A motor sealed inside a conveyor drum sheds its heat through oil, which lies at the bottom of the drum and has to be carried up and dropped over the motor. The part that does this is fixed inside the drum's steel shell, bore 202 mm, and turns with it at 90 rpm in either direction about a level axis. The stationary motor is 225 mm long and 174 mm across its end flanges, with oil windows 24 mm long centred 34 and 191 mm from its front face; the shell is free over 486 mm of its length, and 3,000 drums a year need one scoop each. The shell is 588 mm long, and the motor's front face lies 170 mm behind the shell's front end. Ahead of the motor, a gear wheel on the stationary gearbox reaches 97 mm from the drum's axis; its rear face is 38 mm from the motor's front face.

What's needed is a paddle that lifts oil whichever way the drum turns. A plain angle does it: a foot on the shell and an upstand 10 mm high, square to it.

At the shell's bore the oil is thrown outward with (2π × 90 / 60)² × 0.101 = 9.0 m/s². That is less than gravity, so the oil falls off near the top, above the motor, and isn't carried round.

The upstand's edge runs about 91 mm from the axis. The motor's flanges reach 87 mm, which leaves some 4 mm. A much taller upstand would strike them.

The length of 250 mm covers the whole motor, so both windows get oil. For that the scoop is welded at the middle of the shell's length: it then runs from 169 to 419 mm behind the shell's front end, and the motor from 170 to 395 mm. It mustn't sit much further forward, as the gear wheel, 37 mm ahead of it, would strike the upstand.

I cut the strip by laser from 2 mm S235 sheet and bend it once, with a 2 mm inside radius. The steel welds readily to the shell. The foot has 12 mm of flat width, and over that width the round bore falls away by only 0.2 mm, so it can stay flat and still be welded along its edges. The upstand's two free corners are rounded.

CAD program (FreeCAD, mm):

```python
"""Oil scoop. An angle inside the shell that lifts oil onto the motor"""

import math

import FreeCAD as App
import Part
from FreeCAD import Vector

SCOOP_L, SCOOP_FOOT, SCOOP_H, SCOOP_T = 250, 12, 10, 2

toe, t = -SCOOP_FOOT / 2, SCOOP_T
heel = SCOOP_FOOT / 2 + 2 * t
z = -SCOOP_L / 2

# Both roundings of the bend share one centre
bend = Vector(heel - 2 * t, 2 * t, z)
diagonal = Vector(math.sqrt(0.5), -math.sqrt(0.5), 0)
outer = Part.Arc(Vector(bend.x, 0, z), bend + diagonal * (2 * t), Vector(heel, bend.y, z))
inner = Part.Arc(Vector(heel - t, bend.y, z), bend + diagonal * t, Vector(bend.x, t, z))

profile = Part.Wire([
    Part.makeLine(Vector(toe, 0, z), Vector(bend.x, 0, z)),
    outer.toShape(),
    Part.makeLine(Vector(heel, bend.y, z), Vector(heel, SCOOP_H, z)),
    Part.makeLine(Vector(heel, SCOOP_H, z), Vector(heel - t, SCOOP_H, z)),
    Part.makeLine(Vector(heel - t, SCOOP_H, z), Vector(heel - t, bend.y, z)),
    inner.toShape(),
    Part.makeLine(Vector(bend.x, t, z), Vector(toe, t, z)),
    Part.makeLine(Vector(toe, t, z), Vector(toe, 0, z)),
])
scoop = Part.Face(profile).extrude(Vector(0, 0, SCOOP_L))

# The upper corners at both ends
corners = [
    e for e in scoop.Edges
    if e.CenterOfMass.y > SCOOP_H - 0.01 and abs(e.CenterOfMass.z) > SCOOP_L / 2 - 0.01
]
scoop = scoop.makeFillet(SCOOP_H / 2, corners)

result = scoop
Part.show(result)
```
